The folding table stand of a phone gimbal needs a centre piece that joins three legs to the handle. Datum: centre of the joint face, heights measured down.

- Handle: flat end face to 15.3 mm radius, with a 1/4-20 UNC socket.
- Steel stud, supplied: hexagon head 10 mm across flats and 3 mm thick, shank 8.3 mm. It stands out 4.8 mm.
- Three legs, 120° apart. Each pivot lies crosswise, 10.5 mm from the axis and 13.4 mm down. Knuckles are 14.9 mm wide with 5 mm radius, plus a wave washer squeezed to 0.5 mm.
- Legs stop 15° below level. They fold straight down into a 35 mm round grip, flush with this piece.
- Pivot pins 3 x 22 mm, the last 3 mm knurled to 3.2 mm.
- Loads: 9.8 N on one foot, 90 mm from its pivot; 2 N m when the folded legs are held.
- 50,000 a year.

The stud has to stay put under bending, so the hub is moulded round it in 30% glass-filled nylon. The hexagon stops it turning, and 3.5 mm of nylon lies over its head. Prising at the 15.3 mm edge, 2 N m pulls with 130 N. On the head's 55 mm² that is 2.4 MPa.

Each leg has a slot 15.4 mm wide at the pivot, which holds the knuckle and its squeezed washer. The slot's roof slopes 15° and lies 5 mm from the pivot, so it stops the open leg; the back wall stops the folded one. A foot load of 9.8 N x 90 mm presses on the roof about 4.4 mm out from the pivot, with 200 N. The pin passes this on through 3.3 mm of nylon on each side, at about 10 MPa.

The pin holes run crosswise in three directions. Drilling them in a jig saves three slides in the mould. Pockets from above and below core out the thick places between and above the slots.

CAD program (FreeCAD, mm):

```python
"""Hub. z runs up from the centre of its underside; the joint face, the brief's datum, is at z = HUB_H."""

import FreeCAD as App
import Part
from FreeCAD import Vector
from math import cos, radians, sin, tan

DRAFT, FINE = 1, 0.6  # degrees: usual, and on faces that fit
HUB_R = 17.5
HUB_H = 17.6
LEG_ANGLES, LEG_SLOPE = (-90, 30, 150), 15
PIVOT_R, PIVOT_H, KNUCKLE_R, SLOT_W = 10.5, 4.2, 5, 15.4
PIN_L, PIN_HOLE, PIN_SIDES = 22, 3, (1, 1, -1)  # the side that each pin is pressed in from
TRIPOD_D = 6.35
STUD_AF = 10
STUD_HEAD = 3
STUD_L = 8.3
STUD_OUT = 4.8

ORIGIN, X, Z = Vector(0, 0, 0), Vector(1, 0, 0), Vector(0, 0, 1)


def profile(points):
    """A face in the xz plane through (x, z) points."""
    corners = [Vector(x, 0, z) for x, z in points]
    return Part.Face(Part.makePolygon(corners + corners[:1]))


def turned(points):
    """Revolves (radius, z) points about z."""
    return profile(points).revolve(ORIGIN, Z, 360)


def post(d, z0, z1, at=(0, 0), draft=DRAFT):
    """A drafted boss or cored hole, d across at z0."""
    tip = d / 2 - abs(z1 - z0) * tan(radians(draft))
    return Part.makeCone(d / 2, tip, z1 - z0, Vector(*at, z0))


def sector(r0, r1, middle, angle, z0, z1, draft=FINE):
    """A pocket down from z0 to z1: a part of a ring, centred on the direction middle."""
    inset = (z0 - z1) * tan(radians(draft))
    pocket = turned([(r0, z0), (r1, z0), (r1 - inset, z1), (r0 + inset, z1)])
    reach = 2 * r1
    depth = 2 * (z0 - z1)
    # each box keeps what lies on the inner side of one drafted end wall
    for side in (-1, 1):
        y = 0 if side < 0 else -reach
        keep = Part.makeBox(2 * reach, reach, 2 * depth, Vector(-reach, y, z0 - depth))
        keep = keep.rotated(Vector(0, 0, z0), X, -side * draft)
        pocket = pocket.common(keep.rotated(ORIGIN, Z, middle + side * angle / 2))
    return pocket


def make_stud():
    r = STUD_AF / 2 / cos(radians(30))
    corners = [Vector(r * cos(radians(60 * i)), r * sin(radians(60 * i)), 0) for i in range(6)]
    head = Part.Face(Part.makePolygon(corners + corners[:1])).extrude(Vector(0, 0, -STUD_HEAD))
    return head.fuse(Part.makeCylinder(TRIPOD_D / 2, STUD_L))


def hub_slot():
    """Its roof stops the open leg, its back the folded one."""
    roof = lambda r: PIVOT_H + KNUCKLE_R / cos(radians(LEG_SLOPE)) - (r - PIVOT_R) * tan(radians(LEG_SLOPE))
    slot = (
        profile([(0, -1), (19, -1), (19, roof(16) + 7), (16, roof(16)), (0, roof(0))])
        .translated(Vector(0, -9, 0))
        .extrude(Vector(0, 18, 0))
    )
    x0 = PIVOT_R - KNUCKLE_R + 9.85 - 10
    x1 = x0 + 20
    w = (SLOT_W + 0.1) / 2
    inset = 19 * tan(radians(FINE))
    # a wedge narrows along y, so it is stood up along z
    sides = Part.makeWedge(
        x0, -1, -w, -w + inset, x0 + inset,
        x1, 18, w, w - inset, x1 - inset,
    ).rotated(ORIGIN, X, 90)
    return slot.common(sides)


drilled = True

hub = turned([(0, 0), (HUB_R, 0), (HUB_R - 0.15, HUB_H - 2.2), (HUB_R - 2.2, HUB_H), (0, HUB_H)])
hub = hub.cut(post(6.5, 0, 8.5))  # cored from below, under the stud's head
for angle, side in zip(LEG_ANGLES, PIN_SIDES):
    tools = [
        hub_slot(),
        post(2.6, 0, 8, (-12.3, 0)),
        sector(7.8, 14, 60, 106, HUB_H, 13, DRAFT),
    ]
    if drilled:
        tools.append(
            Part.makeCylinder(
                PIN_HOLE / 2,
                HUB_R + PIN_L / 2 + 0.2,
                Vector(PIVOT_R, side * HUB_R, PIVOT_H),
                Vector(0, -side, 0),
            )
        )
    for tool in tools:
        hub = hub.cut(tool.rotated(ORIGIN, Z, angle))
hub = hub.cut(make_stud().translated(Vector(0, 0, HUB_H + STUD_OUT - STUD_L)))

result = hub.removeSplitter()
Part.show(result)
```
